This housing carries a hollow steering sleeve and encloses its gears; 150 a year. Heights are from its lower face, positions from the sleeve's axis.

- Sleeve bearings: two, 125 mm outside and 22 high, with a 24 mm air manifold between and a 1 mm shim on top. The lower one stands out 4 mm to centre a lid, held by six M6 screws on 71 mm radius.
- Ring gear: 180 mm across, 74 to 94 up. A pin on it hangs down to 62, at 77 mm radius, for an M8 x 1 switch from behind, 67 up.
- Pinion: 104 mm across, 138 to the left, 73 to 95 up. In assembly it lies 11 mm lower, and is then screwed on from below, on 25 mm radius.
- Cover: 97 up, held by six M6 screws and placed by two 6 mm dowels, all on 98 mm radius. Through it, four more M6 screws hold the pinion's drive, 99 and 184 to the left, 56 to the front and back.
- Grease and earth: an M6 grease nipple and an M5 earth screw in the arm's back, an M6 grease plug in the case's side.
- Air: 7 bar, G1/4 from the right, 30 up, into the manifold between its O-rings.

The tool's 500 N puts 1.8 kN on the lower bearing. Wood dust outside, grease inside.

A neck for the bearings, a wide gear case and an arm for the pinion would be mostly chips from solid, so the housing is sand-cast in A356, and machined at its seats, round case and arm, and in the wells. The neck has 1.5 degrees of draft. The sides of case, arm and wells are upright, and cast so would not leave the sand cleanly. The casting therefore has the same draft there, over at least 2 mm of stock: this grows to 3.2 mm over the 46 mm height of case and arm, and to 3 mm over the 37 mm depth of the wells. From above, the sides are then milled to size, and the wells' floors with them. A well left as cast would lose 0.6 mm of the gears' 2 mm to draft, and 0.9 mm beside the lowered pinion.

The 125 mm bore is 65 mm deep: 68 mm of bearings and manifold, less the 4 mm that stand out, plus the shim. A 5 mm shoulder stops the stack. The neck is about 160 mm across, and its wall of some 17 mm takes the M6 threads; a pad on the right takes the air port. Where the air hole enters, the bore is relieved by 0.5 mm, so that O-rings pass without being cut.

Two joined wells, 184 and 108 mm across, clear the gears by 2 mm. Their floor is 60 mm up, which leaves 2 mm under the switch pin and under the lowered pinion. A 65 mm hole below the pinion admits its screws, and is later closed by a pressed-in cap.

The part in CadQuery (millimetres):

```python
"""Gear housing."""

import math
import cadquery as cq


def polar(radius, *angles):
    return [(radius * math.cos(math.radians(a)), radius * math.sin(math.radians(a))) for a in angles]


def ring_of(radius, count, first=0):
    return polar(radius, *[first + k * 360 / count for k in range(count)])


G18, G14 = 9.73, 13.16  # pipe threads G1/8 and G1/4
PITCH = {3: 0.5, 4: 0.7, 5: 0.8, 6: 1, 8: 1.25, 10: 1.5, 16: 1.5, 20: 1.5, G18: 0.907, G14: 1.337}
CORE = {3: 2.5, 4: 3.3, 5: 4.2, 6: 5, 8: 6.8, 10: 8.5, 16: 14.5, 20: 18.5, G18: 8.8, G14: 11.8}
PORT_RELIEF = [(0, -4.5), (0.5, -2.5), (0.5, 2.5), (0, 4.5)]  # in a bore, so that O-rings pass its cross hole unhurt: depth, height
DOWEL, DOWEL_L = 6, 16
B7016 = (80, 125, 22)
END_CAP = (65, 8)
SLEEVE_SHIM = (100, 125, 1)
CASE_H = 97
SPOT_D = 22
SEAT_SPOT = 16
DEEP = {3: 7, 4: 9, 5: 12, 6: 18, 8: 18, 10: 20, G18: 8.5, G14: 12.5}  # depth of blind threads
CASE_D = 210
MODULE = 2
RING_TEETH = 88
PINION_TEETH = 50
SERVO_X = -MODULE * (RING_TEETH + PINION_TEETH) / 2
ARM_END, ARM_W, ARM_BLEND, ARM_CORNERS = -198, 128, 12, (2, 16)
NECK_D, NECK_H, CONE_D, BAND_AT, DRAFT, PAD_X, PAD_W = 160, 39, 202, 51, 1.5, 97, 60
WELL_D, PINION_WELL_D, FLOOR_AT, BOSS_D, BOSS_AT, SHOULDER_D = 184, 108, 60, 140, 70, 114
MANIFOLD_H, BEARING_OUT = 24, 4  # the lower bearing stands out of the neck and centres the lid under it
SEAT_AT = 2 * B7016[2] + MANIFOLD_H - BEARING_OUT
SEAT_DEEP, LEAD_IN = SEAT_AT + SLEEVE_SHIM[2], 1.5  # chamfer for the manifold's O-rings
PORT_AT, PORT_X, AIR_D = B7016[2] - BEARING_OUT + MANIFOLD_H / 2, 95, 5
SENSOR_AT, SENSOR_SEAT, NIPPLE_AT, PLUG_TURN = 67, CASE_D / 2 - 1, (SERVO_X, 86), -25  # home switch and grease nipple
LID_SCREWS = polar(98, 20, 70, 110, 250, 290, 340)
LID_DOWELS = polar(98, 35, 220)
NECK_SCREWS = ring_of(71, 6, 30)
FIELD, FIELD_R, FIELD_AT, FIELD_DEEP = (92, 40), 5.5, (-145, 74), 0.5  # milled field on the arm's front
CASE_EARTH = (-102, 62)
ADAPTER_SCREWS = [(x, y) for x in (-99, -184) for y in (-56, 56)]


def above(points, z):
    return cq.Workplane("XY", origin=(0, 0, z)).pushPoints(points)


def below(points, z):
    plane = cq.Plane((0, 0, z), (1, 0, 0), (0, 0, -1))
    return cq.Workplane(plane).pushPoints([(x, -y) for x, y in points])


def facing(point, way):
    return cq.Workplane(cq.Plane(point, (0, 0, 1), way))


def radial(radius, angle, z):
    return facing((*polar(radius, angle)[0], z), (*polar(1, angle)[0], 0))


def arm_back(x, z):
    return facing((x, ARM_W / 2, z), (0, 1, 0))


def holes(places, d, depth):
    return places.circle(d / 2).extrude(-depth)


def tapped(places, size):
    thread = holes(places, size, DEEP[size])
    return thread.union(holes(places, CORE[size], DEEP[size] + 3 * PITCH[size]))


def relief_points(bore, z):
    return [(bore / 2 + deep, z + high) for deep, high in PORT_RELIEF]


def rounded(plane, length, width, radius):
    return plane.rect(length - 2 * radius, width - 2 * radius).offset2D(radius)


def arm_field():
    floor = cq.Workplane("XZ", origin=(FIELD_AT[0], FIELD_DEEP - ARM_W / 2, FIELD_AT[1]))
    return rounded(floor, *FIELD, FIELD_R).extrude(FIELD_DEEP)


def case_body():
    """Case and arm as milled: the casting has draft and stock on their sides, and in the wells."""
    height = CASE_H - BAND_AT
    arm = cq.Workplane("XY", origin=(ARM_END / 2, 0, BAND_AT)).rect(-ARM_END, ARM_W).extrude(height)
    return (
        cq.Workplane("XY", origin=(0, 0, BAND_AT))
        .circle(CASE_D / 2)
        .extrude(height)
        .union(arm)
        .edges("|Z and (not (<X or >X))")
        .fillet(ARM_BLEND)
        .edges("|Z and <X")
        .edges("<Y")
        .fillet(ARM_CORNERS[0])
        .edges("|Z and <X")
        .edges(">Y")
        .fillet(ARM_CORNERS[1])
    )


def case_neck(foot=0):
    """The neck as cast, with its cone and the pad for the air port."""
    slope = math.tan(math.radians(DRAFT))
    neck = (
        cq.Workplane("XZ")
        .polyline([
            (0, foot),
            (NECK_D / 2 - slope * (NECK_H - foot), foot),
            (NECK_D / 2, NECK_H),
            (CONE_D / 2, BAND_AT),
            (0, BAND_AT),
        ])
        .close()
        .revolve(360, (0, 0, 0), (0, 1, 0))
        .edges(cq.selectors.RadiusNthSelector(1))
        .fillet(6)
    )
    band = cq.Workplane("XY", origin=(PAD_X / 2, 0, BAND_AT))
    pad = rounded(band, PAD_X, PAD_W, 5).extrude(foot - BAND_AT, taper=DRAFT)
    return neck.union(pad)


def case_bore():
    bore = B7016[1]
    return (
        cq.Workplane("XZ")
        .polyline([
            (0, 0),
            (bore / 2 + LEAD_IN, 0),
            (bore / 2, LEAD_IN),
            *relief_points(bore, PORT_AT),
            (bore / 2, SEAT_DEEP),
            (SHOULDER_D / 2, SEAT_DEEP),
            (SHOULDER_D / 2, BOSS_AT),
            (0, BOSS_AT),
        ])
        .close()
        .revolve(360, (0, 0, 0), (0, 1, 0))
    )


case = (
    case_neck()
    .union(case_body())
    .cut(cq.Workplane("XY", origin=(0, 0, FLOOR_AT)).circle(WELL_D / 2).extrude(CASE_H))
    .cut(cq.Workplane("XY", origin=(SERVO_X, 0, FLOOR_AT)).circle(PINION_WELL_D / 2).extrude(CASE_H))
    .union(cq.Workplane("XY").circle(BOSS_D / 2).extrude(BOSS_AT))
    .cut(case_bore())
    .cut(holes(below([(SERVO_X, 0)], BAND_AT), END_CAP[0], FLOOR_AT - BAND_AT))  # the way to the pinion's screws
    .cut(arm_field())
    .cut(tapped(below(NECK_SCREWS, 0), 6))
    .cut(tapped(above(LID_SCREWS + ADAPTER_SCREWS, CASE_H), 6))
    .cut(holes(above(LID_DOWELS, CASE_H), DOWEL, DOWEL_L / 2))
)

port = radial(PORT_X, 0, PORT_AT)
case = (
    case.cut(holes(radial(PORT_X + 5, 0, PORT_AT), SPOT_D, 5))
    .cut(tapped(port, G14))
    .cut(holes(port, AIR_D, 36))
    .cut(holes(radial(SENSOR_SEAT + 5, 90, SENSOR_AT), SEAT_SPOT, 5))
    .cut(holes(radial(SENSOR_SEAT, 90, SENSOR_AT), 8, 14))
    .cut(holes(arm_back(*NIPPLE_AT), 6, 15))
    .cut(holes(radial(CASE_D / 2, PLUG_TURN, SENSOR_AT), 6, 15))
    .cut(tapped(arm_back(*CASE_EARTH), 5))
)

result = case
```
